This part turns a robot's leg: it links the steering gear to the leg's top plate through a slewing ring. 120 a year.

Datum: top of the leg plate, on the steering axis, z up.
- Leg plate: 10 mm thick, 60 mm bore.
- Slewing ring: 80 mm bore, 22 high, lower face at z = 14; inner race may be supported out to 114 mm. Ten M5 threads on a 97 mm circle, screwed from under the leg plate.
- Gear: 55 mm bore, from z = 40 to 81, with a 16 x 10 x 36 key.
- Lock nut M50 x 1.5, 11 high, above the gear.
- Slip ring above: its 6 mm dog must be driven; it reaches 20 mm out from the axis. Dog and 24 mm rotor reach down to z = 88.5.
- A fixed plate starts at z = 96.
- A 10 mm lead passes along the axis.

Torque: 156 N m, 312 at peak. The leg's tilting moment, 1,100 N m, goes from plate to ring.

Everything here is round and must run true to one axis, so it is turned from C45 bar, with the ring's and the gear's seats in one chucking.

The foot is a 114 mm flange, 14 mm thick, clamped between leg plate and ring by the ten screws. The tilting moment passes through it and never reaches the slender part above. A short 59.5 mm pilot centres the leg plate.

The ring's seat is 11 mm long, enough to centre it. Above, a 67 mm neck ends in a shoulder at z = 40, and the nut clamps the gear against it. At peak the key pushes with 312 / 0.0275 = 11.3 kN; on 20 mm of straight flank, 4.8 mm deep, that is about 120 MPa.

The 32 mm bore passes the lead, its mouths are eased against chafing, and 5.5 mm of wall remains under the key. A 6 mm slot in the top end drives the slip ring's dog. The top stays 3 mm below the fixed plate.

CAD program (FreeCAD, mm):

```python
"""Spindle. z is measured from the ground: the top of the leg plate, here called the crown, is at z = 750."""

import math
import FreeCAD as App
import Part
from FreeCAD import Vector

CLEAR = {3: 3.4, 4: 4.5, 5: 5.5, 6: 6.6, 8: 9, 10: 11, 12: 13.5}
PLATE_T = 10
RING, RING_SHOULDERS = (80, 165, 22), (114, 134)  # crossed-roller ring RU124X: bore, outside, width; its abutments
RING_Z = 764
RING_CIRCLES = (97, 148)
RING_SCREWS = 10
GEAR_Z, GEAR_W, GEAR_BORE, GEAR_HUB, GEAR_KEY = 806, 25, 55, (76, 16), (16, 10, 36)
SPINDLE_BORE, SPINDLE_PILOT, SPINDLE_NUT = 32, 60, (50, 70, 11)  # KMK 10: thread, outside, height
SLIP_DOG = (6, 5)
CROWN_Z = 740
CROWN_TOP = CROWN_Z + PLATE_T
UP = Vector(0, 0, 1)


def circle_of(d, count, start=0):
    return [(d / 2 * math.cos(a), d / 2 * math.sin(a)) for a in (math.radians(start + 360 * k / count) for k in range(count))]


def holes(d, points, way=UP, length=40):
    """Holes along way, each centred on its point."""
    return [Part.makeCylinder(d / 2, length, Vector(*p) - way * (length / 2), way) for p in points]


def block(x, y, z):
    """A box between the limits given for x, y and z."""
    return Part.makeBox(x[1] - x[0], y[1] - y[0], z[1] - z[0], Vector(x[0], y[0], z[0]))


def turned(profile):
    """Revolves (radius, z) points about Z."""
    points = [Vector(r, 0, z) for r, z in profile]
    face = Part.Face(Part.makePolygon(points + points[:1]))
    return face.revolve(Vector(0, 0, 0), UP, 360)


def keyseat(width, length, floor, z):
    """A round-ended seat in the +x side of a shaft along Z."""
    r, low, high = width / 2, z - (length - width) / 2, z + (length - width) / 2
    a, b = Vector(floor, r, low), Vector(floor, r, high)
    c, d = Vector(floor, -r, high), Vector(floor, -r, low)
    slot = Part.Wire([
        Part.LineSegment(a, b).toShape(),
        Part.Arc(b, Vector(floor, 0, high + r), c).toShape(),
        Part.LineSegment(c, d).toShape(),
        Part.Arc(d, Vector(floor, 0, low - r), a).toShape(),
    ])
    return Part.Face(slot).extrude(Vector(10, 0, 0))


RING_INNER_SCREWS = circle_of(RING_CIRCLES[0], RING_SCREWS)
SPINDLE_TOP, SEAT_PLAY = GEAR_Z + GEAR_W + SPINDLE_NUT[2] + 1, 0.03
GEAR_KEY_FLOOR, GEAR_KEY_Z = GEAR_BORE / 2 - 6, GEAR_Z + (GEAR_W - GEAR_HUB[1] - 1) / 2


def spindle_profile():
    """From the pilot in the crown up to the lock nut's thread."""
    pilot, foot, seat, gear, thread = (d / 2 for d in (SPINDLE_PILOT - 0.5, RING_SHOULDERS[0], RING[0] - SEAT_PLAY, GEAR_BORE - SEAT_PLAY, SPINDLE_NUT[0]))
    neck, low, gear_top = gear + 6, CROWN_TOP - 5, GEAR_Z + GEAR_W - 0.5
    return [(pilot - 1, low), (pilot, low + 1), (pilot, CROWN_TOP), (foot, CROWN_TOP), (foot, RING_Z), (seat, RING_Z), (seat, RING_Z + 11),
            (seat - 1, RING_Z + 12),
            (neck, RING_Z + 12), (neck, GEAR_Z - GEAR_HUB[1]), (gear, GEAR_Z - GEAR_HUB[1]), (gear, gear_top - 0.5), (gear - 0.5, gear_top),
            (thread - 1.2, gear_top), (thread - 1.2, gear_top + 3),
            (thread, gear_top + 3), (thread, SPINDLE_TOP - 1), (thread - 1, SPINDLE_TOP)]


def eased_bore(z, inward):
    """A mouth of the spindle's bore, broken for the cable."""
    return [(SPINDLE_BORE / 2 + 2, z), (SPINDLE_BORE / 2, z + 2 * inward)]


part = turned([*eased_bore(CROWN_TOP - 5, 1)[::-1], *spindle_profile(), *eased_bore(SPINDLE_TOP, -1)])
part = part.cut(holes(CLEAR[5], [(x, y, CROWN_TOP) for x, y in RING_INNER_SCREWS]))
part = part.cut(keyseat(GEAR_KEY[0], GEAR_KEY[2], GEAR_KEY_FLOOR, GEAR_KEY_Z))
part = part.cut(block((-SPINDLE_NUT[0], 0), (-SLIP_DOG[0] / 2, SLIP_DOG[0] / 2), (SPINDLE_TOP - SLIP_DOG[1], SPINDLE_TOP)))

result = part
Part.show(result)
```
